Outer half of a wheel gearbox on a robotic mower; 120,000 a year.

Datum: the axle's line, z outward from the gearbox's back, x toward the tail.
- The other half ends at z 14. Its rim, 3 mm thick, follows arcs of 40 mm radius round the axle and 33 mm round x -75, joined by tangents.
- Its six pilot holes for 3.5 mm screws: (-98, ±28.2), (-50, ±39), (21.7, ±37.5).
- A silicone cord, 1.5 mm high, seals the rim.
- Gears: radius 35.3 on the axle up to z 23.5; radius 12.8 at x -45 up to z 24.5.
- Bearing 28 x 8 at z 25 to 33, loaded with 860 N when the wheel is knocked.
- Shaft seal 22 x 7, from z 35.
- A loose 6 mm pin at x -45 ends at z 30.6 and presses with 140 N.
- The wheel's hub starts at z 46.
- Grease inside, mud and water outside.

The bearing's seat settles the material. It must hold its size in damp and grease, so I take glass-filled PBT, which absorbs little water. The seat is moulded 0.5 mm small and bored to 27.93 mm for a press fit. A knock of 860 N on 28 x 8 mm is only 3.8 MPa.

Bearing and shaft seal sit in one stepped neck, which ends at z 42.5, clear of the wheel. The neck's wall round the bearing is 3 mm.

The roof lies at z 25, half a millimetre above the tallest gear. A blind boss on it takes the pin's end, so the pin needs no fixing and no water gets in there.

At the rim a thin lip drops 1.5 mm into the other half and lines the two up. Beside it runs a groove 1.15 mm deep, which squeezes the cord by 23%. The six screws sit in tabs outside the cord, with room for their heads sunk into the wall.

The part in CadQuery (millimetres):

```python
"""Gear cover. The bearing's seat is moulded with stock, and bored."""

import math
import cadquery as cq


def tan(degrees):
    return math.tan(math.radians(degrees))


def polar(radius, degrees):
    return radius * math.cos(math.radians(degrees)), radius * math.sin(math.radians(degrees))


def both(points):
    """Each place, and its twin on the other side of y = 0."""
    return [(p[0], side * p[1], *p[2:]) for p in points for side in ((-1, 1) if p[1] else (1,))]


WALL = 3.0
DRAFT = 1.0
COVE = WALL / 2
LEAD_IN = 0.5
TIGHT = 0.07
ST = {2.9: (2.3, 3.3, 6.4, 5.5, 2.4), 3.5: (2.8, 4.0, 7.6, 6.6, 2.9), 4.2: (3.3, 4.8, 9.0, 8.0, 3.5)}
PINION_TEETH = 15
WHEEL_TEETH = 45
MODULES = (1, 1.5)
IDLER_X = -MODULES[1] * (PINION_TEETH + WHEEL_TEETH) / 2
MOTOR_X = IDLER_X - MODULES[0] * (PINION_TEETH + WHEEL_TEETH) / 2
CASE_SPLIT, CASE_ROOM = 14, 25
CASE_LOBES = (33, 40)  # round the motor and round the axle
CASE_SCREWS = both([(-98, 28.2), (-50, 39), polar(CASE_LOBES[1] + 3.3, 60)])  # round the cover's seal, 47 to 80 apart along it
RING_SEAL = (1.5, 1.15)  # a small cord and the depth of its groove: squeezed 23%
BEARING_6001 = (12, 28, 8, 17.1)
BEARING_Z, LIP_SEAL_Z = (3.5, CASE_ROOM), 35
IDLER_PIN, IDLER_PLAY = (6, 28, 2.6), 0.05  # diameter, length, foot; it is captive between blind holes in case and cover


def rod(d, z0, z1, at=(0, 0), draft=0.0):
    """A round of diameter d at z0 that runs to z1; it narrows on its way by draft."""
    foot, way = cq.Vector(at[0], at[1], z0), cq.Vector(0, 0, z1 - z0)
    high = abs(z1 - z0)
    if draft:
        return cq.Workplane(obj=cq.Solid.makeCone(d / 2, d / 2 - high * tan(draft), high, foot, way))
    return cq.Workplane(obj=cq.Solid.makeCylinder(d / 2, high, foot, way))


def clearance(size, at, z0, z1):
    return rod(ST[size][1], z0, z1, at)


def press_bore(d, mouth, floor, at=(0, 0), stock=0.0):
    """A seat with a lead-in chamfer at its mouth; stock is left on its diameter."""
    lead_in = rod(d + 2 * LEAD_IN, mouth, mouth + math.copysign(LEAD_IN + stock / 2, floor - mouth), at, 45)
    return rod(d - stock, mouth, floor, at).union(lead_in)


def between(a, b, share):
    return tuple(u + (v - u) * share for u, v in zip(a, b))


def case_body(z0, z1, grow=0.0, draft=DRAFT):
    """The gearbox's outline between two levels: a lobe round the motor and one round the axle."""
    def level(z):
        small, large = (r + grow - abs(z - CASE_SPLIT) * tan(draft) for r in CASE_LOBES)
        lean = math.degrees(math.acos((small - large) / -MOTOR_X))
        x, y = polar(small, lean)
        return (
            cq.Workplane("XY", origin=(0, 0, z))
            .moveTo(*polar(large, -lean))
            .threePointArc((large, 0), polar(large, lean))
            .lineTo(MOTOR_X + x, y)
            .threePointArc((MOTOR_X - small, 0), (MOTOR_X + x, -y))
            .close()
            .val()
        )

    return cq.Workplane(obj=cq.Solid.makeLoft([level(z0), level(z1)], True))


def toward_screw(at, share):
    """A place on the way out from the gear train's centre line to one of the cover's screws."""
    return between((min(max(at[0], MOTOR_X), 0), 0), at, share)


def screw_ear(at):
    """A round-cornered bar that carries one of the cover's screws."""
    a, b = (toward_screw(at, share) for share in (1.12, 0.8))
    middle = between(a, b, 0.5)
    plane = cq.Plane(origin=(*middle, CASE_SPLIT), xDir=(b[0] - a[0], b[1] - a[1], 0), normal=(0, 0, 1))
    return cq.Workplane(plane).rect(math.dist(a, b), 9).extrude(WALL).edges("|Z").fillet(4)


stock = 0.0

bore, outside, wide, ring_d = BEARING_6001
shoulder = BEARING_Z[1] + wide

cover = case_body(CASE_SPLIT, CASE_ROOM + WALL).faces(">Z").edges().fillet(COVE + WALL)
for at in CASE_SCREWS:
    cover = cover.union(screw_ear(at))

bearing_boss = (
    cq.Workplane("XZ")
    .polyline([
        (0, CASE_ROOM), (outside / 2 + 3.2, CASE_ROOM), (outside / 2 + 3, shoulder + 1),
        (14.2, shoulder + 3), (14, LIP_SEAL_Z + 7.5), (0, LIP_SEAL_Z + 7.5),
    ])
    .close()
    .revolve(360, (0, 0, 0), (0, 1, 0))
)
cover = (
    cover.union(bearing_boss)
    .union(rod(11, CASE_ROOM + 8, CASE_ROOM, (IDLER_X, 0), -DRAFT))
    .union(case_body(CASE_SPLIT - 1.5, CASE_SPLIT, -WALL - 0.1))
    .cut(case_body(CASE_SPLIT, CASE_ROOM, -WALL - 1.1))
    .cut(case_body(CASE_SPLIT - 2, CASE_SPLIT, -WALL - 1.1))
)

# coves: round the ceiling, at the feet of both bosses and at the bearing boss's step
cover = cover.edges().filter(
    lambda e: abs(e.Center().z - CASE_ROOM) < 0.01
    or (
        e.geomType() == "CIRCLE"
        and e.radius() < 18
        and round(e.Center().z, 2) in (CASE_ROOM + WALL, shoulder + 3)
    )
).fillet(COVE)

# the seal's groove
cover = cover.cut(
    case_body(CASE_SPLIT, CASE_SPLIT + RING_SEAL[1], -0.8)
    .cut(case_body(CASE_SPLIT, CASE_SPLIT + RING_SEAL[1], -WALL - 0.1, -DRAFT))
)

# seats of the bearing, the lip seal and the idler's pin
cover = (
    cover.cut(press_bore(outside - TIGHT, CASE_ROOM, shoulder, stock=stock))
    .cut(rod(ring_d + 2, shoulder, LIP_SEAL_Z))
    .cut(press_bore(22, LIP_SEAL_Z + 7.5, LIP_SEAL_Z))
    .cut(press_bore(IDLER_PIN[0] + IDLER_PLAY, CASE_ROOM, IDLER_PIN[1] + IDLER_PIN[2] + 0.2, (IDLER_X, 0)))
)

# the screws and room for their heads
for at in CASE_SCREWS:
    cover = cover.cut(clearance(3.5, at, CASE_SPLIT, CASE_SPLIT + WALL))
    cover = cover.cut(rod(7, CASE_SPLIT + WALL, CASE_ROOM + 4, at, -DRAFT))

result = cover
```
